- Needed: 300 a year, to close the top of a quadcopter frame and carry its battery.
- Datum: x forward, y from the centreline; heights from the plate's inner face.
- It rests on M3 standoffs at (68, ±12), (28, ±12), (−32, ±12) and (−72, ±12).
- Two camera walls, 2 mm thick, enter it with tabs 5.5 mm long at x = 60.2 and 35.4, y = ±12.
- The pilot camera tilts about an axis at x = 52.8, 12.8 mm below the inner face. Its 14 mm lens must look up to 45° past the plate.
- An action camera mount lies on the outer face, on the four front screws.
- A strap round the plate holds a 250 g battery, centred near x = 2. It presses with 20 N at full thrust.

The battery sets the strength. It sits between standoffs 60 mm apart, so 20 N bends the plate with up to about 295 N mm. At the narrowest section between the vents some 20 mm of width is left. In 2 mm phenolic laminate the stress there is about 22 MPa, well within what the sheet bears, so I rout it from that.

The sides draw in near x = −2.5 between two wider parts, which keep the strap from creeping along the plate.

The lens sets the nose. At 45° its rear edge crosses the inner face at x = 52.8 + 12.8 − 9.9 = 55.7. The notch ends at 57 and would catch it, so a 45° conical bevel on the inner side reaches back to 55.3 and leaves a 0.3 mm land outside.

The tab slots are 5.6 × 2.1 mm with relieved corners, so that the walls seat fully.

The model, in CadQuery:

```python
"""Top plate. z = 0 is its outer face; the inner face, from which the brief gives heights, is at z = 2, and z runs on into the frame."""

import math

import cadquery as cq

TOP_T = 2.0
SIDE_T = 2.0
M3_CLEAR = 3.2
BODY_Y, POST_Y = 15.5, 12.0
NOSE_X, CAGE_X, BAY_X, TAIL_X = 68.0, 28.0, -32.0, -72.0  # the four pairs of standoffs
FRONT_TAB_X, REAR_TAB_X, TAB_L, TAB_PLAY, RELIEF_D = 60.2, 35.4, 5.5, 0.1, 1.2  # the reliefs at the slots' corners
TOP_NOTCH_X = 57.0
TOP_NOSE = [(71.5, BODY_Y, 3.4), (71.5, 8.6, 3.2), (TOP_NOTCH_X, 7.4, 7)]
LENS_RELIEF_R, LENS_RELIEF_LAND = 8.2, 0.3  # a bevel inside the notch lets a 14 mm lens tilt 45 degrees up
TOP_OUTLINE = [(-65.6, 0, 4), (-75.5, 9.6, 3), (-75.5, BODY_Y, 3.4), (-30.5, BODY_Y, 30), (-16.8, 22.6, 4), (-2.5, 17.3, 42), (14, 20.2, 6), (27, BODY_Y, 35), *TOP_NOSE]
TOP_VENTS = [
    [(-67.6, 9.4, 1.2), (-59.5, 3.8, 2), (-48, 3.8, 3), (-40, 7.4, 1.2), (-40, 9.4, 1.2)],
    [(-24.6, 11.2, 2), (-17.6, 16, 2), (-8, 12.4, 30), (8.2, 12.2, 1.2), (-1.2, 3.9, 2), (-14.3, 3.9, 2)],
    [(5.2, 3.8, 1.2), (19, 12.4, 1.3), (20, 7.8, 6), (23.8, 3.8, 1.2)],
]
TOP_WINDOWS = [[(-45, 0, 2), (-27, 5.5, 3), (-18.6, 0, 2)], [(33.8, 0, 2), (46.3, 7.9, 2), (50.8, 5.6, 1.2), (49.4, 0, 14)]]


def whole(half):
    """All corners of an outline that is symmetric about x, from its +y half."""
    return half + [(x, -y, r) for x, y, r in reversed(half) if y]


def flipped(corners):
    return [(x, -y, r) for x, y, r in reversed(corners)]


def pairs(points):
    return [(x, side * y) for x, y in points for side in (1, -1)]


def posts(*xs):
    return pairs([(x, POST_Y) for x in xs])


def profile(corners):
    """The closed outline of a polygon with rounded corners."""
    arcs = []
    for i, (x, y, r) in enumerate(corners):
        corner = cq.Vector(x, y)
        back = (cq.Vector(*corners[i - 1][:2]) - corner).normalized()
        ahead = (cq.Vector(*corners[(i + 1) % len(corners)][:2]) - corner).normalized()
        half_angle = back.getAngle(ahead) / 2
        setback = r / math.tan(half_angle)
        middle = corner + (back + ahead).normalized() * (r / math.sin(half_angle) - r)
        arcs.append((corner + back * setback, middle, corner + ahead * setback))

    outline = cq.Workplane("XY").moveTo(arcs[-1][2].x, arcs[-1][2].y)
    for start, middle, end in arcs:
        outline = outline.lineTo(start.x, start.y).threePointArc((middle.x, middle.y), (end.x, end.y))
    return outline.close()


def tab_slots(*xs):
    """Slots for the side plates' tabs, with a relief at each corner."""
    length, width = TAB_L + TAB_PLAY, SIDE_T + TAB_PLAY
    reliefs = [(x + side * (length - RELIEF_D) / 2, y) for x, y in posts(*xs) for side in (1, -1)]
    slots = cq.Workplane("XY").pushPoints(posts(*xs)).rect(length, width).extrude(TOP_T)
    return slots.pushPoints(reliefs).slot2D(width + RELIEF_D, RELIEF_D, 90).extrude(TOP_T)


def lens_relief(notch_x, thickness):
    """A 45 degree cone that widens from z = 0 up, which bevels the end of a notch down to a narrow land."""
    centre = notch_x + LENS_RELIEF_R - (thickness - LENS_RELIEF_LAND)
    return cq.Workplane(obj=cq.Solid.makeCone(LENS_RELIEF_R - thickness, LENS_RELIEF_R, thickness, cq.Vector(centre, 0, 0)))


plate = profile(whole(TOP_OUTLINE)).extrude(TOP_T)
for window in (*TOP_VENTS, *map(flipped, TOP_VENTS), *map(whole, TOP_WINDOWS)):
    plate = plate.cut(profile(window).extrude(TOP_T))
plate = plate.cut(tab_slots(FRONT_TAB_X, REAR_TAB_X))
plate = plate.cut(lens_relief(TOP_NOTCH_X, TOP_T))
plate = plate.cut(
    cq.Workplane("XY").pushPoints(posts(NOSE_X, CAGE_X, BAY_X, TAIL_X)).circle(M3_CLEAR / 2).extrude(TOP_T)
)

result = plate
```
